This is the floor-level member of one side of a wheeled patient trainer. Lengths run forward from the middle of the column above it. The column's two feet, each 25 long and 50 wide, stand on top at -110.5 and 110.5, and a brace foot 30 long and 40 wide at 253. A front bow of 50 x 25 x 2 tube butts against the rail at 381. A 3 mm U-shaped saddle welded to the bow reaches back over the rail's top and sides to 346, held by two crosswise M6 bolts at mid-height, 354 and 371, in 12 mm sleeves entered from one side. A wheel fork stands below at 360. From behind, a leg 40 wide and 20 high, 45 x 20.8 over its packing, enters at -150 and reaches -30. Two M6 set screws press on it from above at -138, 9 either side of centre. The leg pushes up near the mouth with 2.8 kN, down in front with 2.1. Used indoors; 600 a year.

The rail has to be a beam and a socket at once, so I use rectangular tube. A 50 x 25 x 2 section matches the bow and the column's feet, and its 46 x 21 bore takes the packed leg with 1 mm of play across, but only 0.2 in height. Tube can be 0.5 mm out, and welded tube has a seam inside, so the leg won't enter every rail as it comes. It is S235. With the column's feet as plain supports, it bends most where the leg's front end pushes down: about 170 N m, or 76 MPa.

It is sawn to 531 mm and drilled in a jig. The seam inside is filed flush from the rear mouth to 120 mm deep, and the packing on top of the leg is dressed to fit its rail's mouth. The bow's bolts pass 6.6 holes. On one side the wall is opened to 12.2, so that a sleeve can go in and take the clamping force. Two holes in the top wall are for the set screws, drawn at the thread's 6 mm. A 2 mm wall is too thin for a good M6 thread, so they are drilled 5 mm and tapped later together with a thicker saddle welded on top. Three 5 mm holes under the column feet and the brace vent those closed tubes during welding.

CAD program (build123d, mm):

```python
"""Side rail."""

from build123d import *

Y = (0, 1, 0)
Z = (0, 0, 1)
FRONT = Plane.YZ
CLEAR = {3: 3.4, 4: 4.5, 5: 5.5, 6: 6.6, 8: 9, 10: 10.2}  # clearance holes
FRAME_TUBE = (50, 25, 2)
RAIL_TUBE = (40, 20, 2.5)
BASE_TOP = 130
FRAME_W, FRAME_H = FRAME_TUBE[:2]
RAIL_REAR, RAIL_FRONT = -150, 381
BOW_BOLTS = (354, 371)
LEG_SCREW_X = -138
LEG_SCREW_Y = 9
COLUMN_X, COLUMN_TOP, COLUMN_R = 123, 1200, 55
BRACE_X = 253
RAIL_SLEEVE = (12, 7, RAIL_TUBE[1] - RAIL_TUBE[2])
BOW_SLEEVE = (*RAIL_SLEEVE[:2], FRAME_W - FRAME_TUBE[2])


def box_section(width, height, wall, upright=False, corner=None):
    corner = corner or 2 * wall
    with BuildSketch() as sketch:
        RectangleRounded(width, height, corner, rotation=90 * upright)
        RectangleRounded(width - 2 * wall, height - 2 * wall, corner - wall, rotation=90 * upright, mode=Mode.SUBTRACT)
    return sketch.sketch


def holes(diameter, points, axis=Z, length=2000):
    """Holes along axis, each reaching half the length to both sides of its point."""
    with Locations(*[Plane(point, z_dir=axis) for point in points]):
        Cylinder(diameter / 2, length, mode=Mode.SUBTRACT)


HOOP_LINE = [(x * (COLUMN_X - FRAME_H / 2), *rest) for x, rest in ((1, [BASE_TOP]), (1, [COLUMN_TOP - FRAME_H / 2, COLUMN_R - FRAME_H / 2]), (-1, [COLUMN_TOP - FRAME_H / 2, COLUMN_R - FRAME_H / 2]), (-1, [BASE_TOP]))]

with BuildPart() as rail:
    extrude(FRONT.offset(RAIL_REAR) * box_section(*FRAME_TUBE), RAIL_FRONT - RAIL_REAR)
    holes(CLEAR[6], [(x, 0, 0) for x in BOW_BOLTS], Y)
    holes(BOW_SLEEVE[0] + 0.2, [(x, FRAME_W / 2, 0) for x in BOW_BOLTS], Y, 10)
    holes(6, [(LEG_SCREW_X, y, FRAME_H / 2) for y in (-LEG_SCREW_Y, LEG_SCREW_Y)], length=10)
    holes(5, [(x, 0, FRAME_H / 2) for x in (HOOP_LINE[0][0], HOOP_LINE[-1][0], BRACE_X)], length=10)  # vents for the tubes above

result = rail.part
```
